We need the housing that ties reducer, motor and robot link together in the arm's two largest joints. All depths run back from the reducer's seat, and all angles anticlockwise as seen from the reducer's side. The reducer has a 115 mm flange with twelve M4 screws on a 102 mm circle, one at 0°, and a 90 mm body 27.5 mm deep. The stator is 85 mm across; its iron lies from 35 to 48 mm, its windings, 80.6 mm across, from 29.5 to 53.5 mm.

At 56.5 mm sits the rear bearing's flange, with an 85 mm spigot 2 mm long and three 2.9 mm holes on a 90 mm circle at 30, 150 and 270°. The link has a 95 mm bore and a face at 20 mm, with 5.5 mm holes on a 105 mm circle at 45, 105, 165, 195, 255 and 315°. There is room for 118 mm ahead of that face. A stop hit passes 200 Nm from reducer to link; the motor adds about 2 Nm. Volume is 200 a year.

Reducer, stator and rear bearing must share one axis, which points to a turned piece. It is cut from thick 6061-T6 tube, which also carries the stator's heat to the link, and is then drilled from both ends.

The heavy torque stays in the collar, 116 mm across and 20 mm long. The reducer screws into its front and the link's six M5 screws into its back: at 10 kN each they hold 6 × 10 × 0.15 × 52.5 = 470 Nm by friction, against 200. The two screw patterns lie 15° apart and miss each other.

Behind the collar the body is 94.96 mm across and slips into the link. It carries only motor torque, so the wall may drop to 2.5 mm round the reducer. A lip of 82.6 mm bore between reducer and motor gives the stator a shoulder at 35 mm, and clears its windings. The stator is bonded in an 85.04 mm bore, and the same bore takes the rear spigot.

CAD program (OpenSCAD, mm):

```openscad
// Drive housing 25.

$fn = 96;
eps = 0.01;

PITCH = [[2.5, 0.45], [4, 0.7]];
SLIP = 0.04;  // play of a pilot, on the diameter
BOND = 0.04;  // play of a bonded seat, on the diameter
edge = 0.4;   // chamfer of the outer corners

// Gear
gear_pcd = 102;
gear_screws = 12;
gear_m = 4;
body_d = 90;
gear_depth = 27.5;

// Motor
motor_d = 85;
motor_stack = 13;
motor_length = 24;
motor_rim = 2.2;

HOUSING_WALL = 5;
MOUNT_ANGLES = [45, 105, 165, 195, 255, 315];  // uneven, so that a drive goes in one way only
BRAKE_M = 2.5;
BRAKE_ANGLES = [30, 150, 270];

// Drive
collar = 20;  // length of the housing's flange
collar_d = 116;
mount_m = 5;
housing_d = motor_d + 2 * HOUSING_WALL;
mount_pcd = housing_d + mount_m + 5;
rear_pcd = motor_d + HOUSING_WALL;
stack_z = -gear_depth - 2 - (motor_length - motor_stack) / 2;
end_z = -gear_depth - 2 - motor_length - 3;
floor_z = -gear_depth - 0.8;

module bolt_circle(diameter, angles) {
    for (a = angles)
        rotate([0, 0, a]) translate([diameter / 2, 0, 0]) children();
}

// Blind tapped hole, down from z = 0
module tap(d, depth) {
    pitch = lookup(d, PITCH);
    drilled = depth + 1.6 * pitch;  // depth of the drill's full diameter
    translate([0, 0, -depth]) cylinder(d = d, h = depth + eps);
    translate([0, 0, -drilled]) cylinder(d = d - pitch, h = drilled);
}

// Half section of the turned housing; outer corners are chamfered
module section() {
    collar_r = collar_d / 2;
    outer_r = (housing_d - SLIP) / 2;
    gear_r = (body_d + SLIP / 2) / 2;
    lip_r = (motor_d - 2 * motor_rim + 2) / 2;
    stack_r = (motor_d + BOND) / 2;

    polygon([
        // outside, front to back
        [collar_r - edge, 0], [collar_r, -edge],
        [collar_r, -collar + edge], [collar_r - edge, -collar],
        [outer_r, -collar],
        [outer_r, end_z + edge], [outer_r - edge, end_z],
        // inside, back to front
        [stack_r + edge, end_z], [stack_r, end_z + edge],
        [stack_r, stack_z],
        [lip_r + edge, stack_z], [lip_r, stack_z + edge],
        [lip_r, floor_z - edge], [lip_r + edge, floor_z],
        [gear_r, floor_z],
        [gear_r, -edge], [gear_r + edge, 0]
    ]);
}

module housing() {
    difference() {
        rotate_extrude($fn = 240) section();

        // gear
        bolt_circle(gear_pcd, [for (k = [0 : gear_screws - 1]) k * 360 / gear_screws])
            tap(gear_m, 8.5);

        // mount
        bolt_circle(mount_pcd, MOUNT_ANGLES)
            translate([0, 0, -collar - eps]) cylinder(d = mount_m, h = collar + 2 * eps);

        // rear
        translate([0, 0, end_z])
            bolt_circle(rear_pcd, BRAKE_ANGLES)
                mirror([0, 0, 1]) tap(BRAKE_M, 7);
    }
}

housing();
```
